The outer side of a gripper finger has a knuckle. While the finger pinches, the knuckle must stay bent at a fixed angle; when it wraps round an object, it straightens by 35 degrees. This piece is the arm beyond the knuckle.

- At the knuckle it hinges on a 4 mm pin, in a crank's fork 8.34 mm wide. The fork's flat floor is 5 mm from the pin, square to the crank's length and 12 mm wide.
- At rest, crank and arm enclose 102.3 degrees. The arm must stop on the floor there, and again once it has straightened.
- A 4 mm pin in the fingertip's fork, also 8.34 mm wide, is 42 mm from the knuckle.
- A spring leg of 1 mm wire hooks in 11 mm from the knuckle, on the line between the pins.
- Pinching presses the arm on its first stop with up to 7.2 N m.
- Eighty are needed a year.

Everything hangs on the heel. Two flats on it, each 5 mm from the pin's centre, meet the fork's floor at the ends of travel. Between them the heel is relieved, so that it can turn. The second flat sits 1.5 degrees beyond the 35 asked for, so tolerances can't shorten the travel.

An error in a flat shows up as a tilted fingertip. I therefore mill the piece, with the flats true to the knuckle's bore. It is 7.94 mm thick, which leaves 0.2 mm on each side in both forks.

The first flat is 3.1 mm long. 7.2 N m at about 3.7 mm presses it with 1.9 kN, or 79 MPa. An edge may touch first, so I choose 7075.

Beyond the heel the arm narrows from 8.1 to 7.5 mm. At 14 mm from the knuckle it bends with 7.2 × 28 / 42 = 4.8 N m, or 55 MPa. Both pin bores are 4.03 mm, for a free running fit.

CAD program (FreeCAD, mm):

```python
"""Finger rocker. Two flats on its heel meet the floor of the crank's fork at the ends of the knuckle's travel; between them the heel is relieved."""

import math
import FreeCAD as App
import Part
from FreeCAD import Vector

T8 = 7.94


def polar(radius, angle):
    return radius * math.cos(math.radians(angle)), radius * math.sin(math.radians(angle))


def corner_angle(a, b, opposite):
    """Between sides a and b of a triangle."""
    return math.degrees(math.acos((a * a + b * b - opposite * opposite) / (2 * a * b)))


def outline(corners):
    """A face through corners (x, y, radius), anticlockwise."""
    points = [Vector(x, y, 0) for x, y, r in corners]
    arcs = []
    for i, (x, y, r) in enumerate(corners):
        p = points[i]
        before = (points[i - 1] - p).normalize()
        after = (points[(i + 1) % len(points)] - p).normalize()
        half_angle = before.getAngle(after) / 2
        setback = r / math.tan(half_angle)
        middle = (before + after).normalize() * (r / math.sin(half_angle) - r)
        arcs.append((p + before * setback, p + middle, p + after * setback))
    edges = []
    for i, (start, middle, end) in enumerate(arcs):
        edges.append(Part.Arc(start, middle, end).toShape())
        edges.append(Part.LineSegment(end, arcs[(i + 1) % len(arcs)][0]).toShape())
    return Part.Face(Part.Wire(edges))


def bore(shape, d, z0, z1, points):
    for x, y in points:
        shape = shape.cut(Part.makeCylinder(d / 2, z1 - z0, Vector(x, y, z0)))
    return shape


LINK = 52
CRANK, ROCKER, ROCKER_W, CURL = 23, 42, 7.5, 35
KNUCKLE = corner_angle(CRANK, ROCKER, LINK)
FORK_FLOOR = 5
SPRING_LEG = 11
SPRING_HOLE = 1.5
PIVOT = 4


def flat_end(normal, length):
    return *polar(math.hypot(FORK_FLOOR, length), normal + math.degrees(math.atan2(length, FORK_FLOOR))), 1


half, straight = ROCKER_W / 2, KNUCKLE + CURL + 1.5  # the allowance leaves the whole travel free at the worst tolerance
rocker = outline([(-3.5, -half - 1, 3), (ROCKER + half, -half, half - 0.2), (ROCKER + half, half, half - 0.2), (14, half, 8),
                  flat_end(KNUCKLE, -5.5), flat_end(KNUCKLE, -2), flat_end(straight, 1.5), flat_end(straight, 4)]).extrude(Vector(0, 0, T8))
rocker = bore(rocker, PIVOT + 0.03, 0, T8, [(0, 0), (ROCKER, 0)])
rocker = bore(rocker, SPRING_HOLE, 0, T8, [(SPRING_LEG, 0)])

result = rocker
Part.show(result)
```
